This fitting anchors the rear end of an air bellows to the cloth on the back of a rehabilitation glove. Take the bellows' axis as Y, forward toward the fingertip, and Z away from the hand.

- The bellows ends in a smooth band 11.8 mm in diameter, whose rear face is at Y = -2.5. Its folds start at about Y = 3 and are 16 mm across.
- A barbed neck, 4.0 mm at its widest, runs rearward from that face. An air tube of 5 mm outside diameter is pushed over the barb up to Y = -4.2.
- The cloth lies 12 mm under the axis and can be stitched.
- At 1 bar the bellows pushes rearward with 12.7 N; under suction it pulls forward with up to 9 N. Both come with every stroke.
- The tube seals on the neck, so the fitting needn't hold air.
- 150,000 a year are needed.

Thrust 12 mm above a soft base wants to tip the fitting backward, and that sets its shape. The sole reaches 14 mm behind the datum as a toe, and eight stitch holes sit in front, under the bellows. The lift there is 12.7 N x 12 mm / 20 mm = 7.6 N, about 1 N a stitch. Two stitches at the toe take the reversed load of suction.

It is moulded in ABS, which takes the solvent cement that holds the bellows against suction. The band sits in a 12 mm cup and pushes on a 1.7 mm floor; a 4.2 mm hole passes the barb.

Two legs, 1.8 mm thick, join cup and sole. They run out into the sole in radii of 4 mm toward the toe and 1.7 mm toward the heel, because every stroke bends them both ways. Where the larger radius ends, the sole is 1.3 mm thick and sees about 12 MPa if the toe bears on its edge.

CAD program (build123d, mm):

```python
"""Inlet. The bellows' band pushes on its floor. No air touches it."""

import math
from build123d import *

BAND_R = 5.9
NECK_END = 2.5
CUP_PLAY, NECK_HOLE = 0.1, 4.2  # of the band in its cup, on the radius; the hole that the barb goes through
COLLAR_R, COLLAR_W, COLLAR_EDGE, SEAT = 7.5, 5.4, 0.4, 10  # SEAT: from the bellows' axis down to the cloth farther forward, which lies a layer higher than here
STITCH_D = 1.2
SOLE = 1.5
SOLE_WIDTH = 13
SOLE_R = 3
LEG_X = 4
LEG_T = 1.8
INLET_REAR = -4.2
HEEL = 9
INLET_TOE = 14
HEEL_ROWS, HEEL_STITCHES, TOE_STITCH = (4.9, 7.3), (-4.6, -1.55, 1.55, 4.6), (3.2, 2.5)
HEEL_LEG = (COLLAR_W / 2 - COLLAR_EDGE, 1.7)
INLET_LEG = (-INLET_REAR, 4)
CLOTH = 2
WRAP_SEAT = SEAT + CLOTH  # this fitting stands one layer of cloth lower
DRAFT = 1
RIB_DRAFT = 0.7
ALONG_Y = Rot(-90, 0, 0)


def turned(*points):
    """A profile of (radius, z) turned about Z."""
    with BuildPart() as part:
        with BuildSketch(Plane.XZ):
            Polygon(*points, align=None)
        revolve(axis=Axis.Z)
    return part.part


def rounded(length, width, radius):
    with BuildSketch() as sketch:
        if 2 * radius < width - 1e-6:
            RectangleRounded(length, width, radius)
        else:
            SlotOverall(length, width)
    return sketch.sketch


def stitch_holes(toe):
    """Of an end fitting whose toe reaches to y = toe: two rows across the heel, and a tack at the toe."""
    side = math.copysign(1, toe)
    return [(x, -side * y) for y in HEEL_ROWS for x in HEEL_STITCHES] + [(k * TOE_STITCH[0], toe - side * TOE_STITCH[1]) for k in (-1, 1)]


def foot(toe, seat, toe_leg):
    """Two legs and the sole of an end fitting. Every stroke bends them to and fro, so the legs run out into the sole without a notch."""
    side = math.copysign(1, toe)
    with BuildPart() as part:
        with BuildSketch(Plane.XZ) as sole:
            with Locations((0, SOLE / 2 - seat)):
                RectangleRounded(SOLE_WIDTH, SOLE, 0.4)
        for reach, heading in ((abs(toe), side), (HEEL, -side)):
            extrude(sole.sketch, amount=reach, dir=(0, heading, 0), taper=RIB_DRAFT)
        extrude(Pos(0, (toe - side * HEEL) / 2, 0) * rounded(SOLE_WIDTH + 0.4, abs(toe) + HEEL - 0.2, SOLE_R), amount=-2 * seat, mode=Mode.INTERSECT)
        with BuildSketch(Plane.XZ) as legs:
            with Locations((-LEG_X, -5.5), (LEG_X, -5.5)):
                Rectangle(LEG_T, seat - 6, align=(Align.CENTER, Align.MAX))
        for (reach, radius), heading in ((toe_leg, side), (HEEL_LEG, -side)):
            extrude(legs.sketch, amount=reach, dir=(0, heading, 0), taper=DRAFT)
            fillet(part.edges().filter_by(Axis.X).sort_by_distance((0, heading * reach, SOLE - seat)).filter_by(lambda e: e.length < LEG_T)[:2], radius)
        with Locations(*((x, y, -seat) for x, y in stitch_holes(toe))):
            Cylinder(STITCH_D / 2, 2 * SOLE, mode=Mode.SUBTRACT)
    return part.part


def cup(side, depth):
    """Half the profile of an end fitting: the drafted cup from its floor to its mouth, which faces side, and the collar's edge."""
    mouth, bore = COLLAR_W / 2, BAND_R + CUP_PLAY
    return [(r, side * y) for r, y in ((bore - 0.05, -depth), (bore + 0.05, mouth - 0.3), (bore + 0.3, mouth), (COLLAR_R - COLLAR_EDGE, mouth), (COLLAR_R - 0.06, mouth - COLLAR_EDGE), (COLLAR_R, 0))]


with BuildPart() as part:
    add(ALONG_Y * turned((NECK_HOLE / 2 + 0.3, -NECK_END), *cup(1, NECK_END), (COLLAR_R - 0.1, INLET_REAR + 0.5), (COLLAR_R - 0.6, INLET_REAR), (NECK_HOLE / 2, INLET_REAR)))
    add(foot(-INLET_TOE, WRAP_SEAT, INLET_LEG))

result = part.part
```
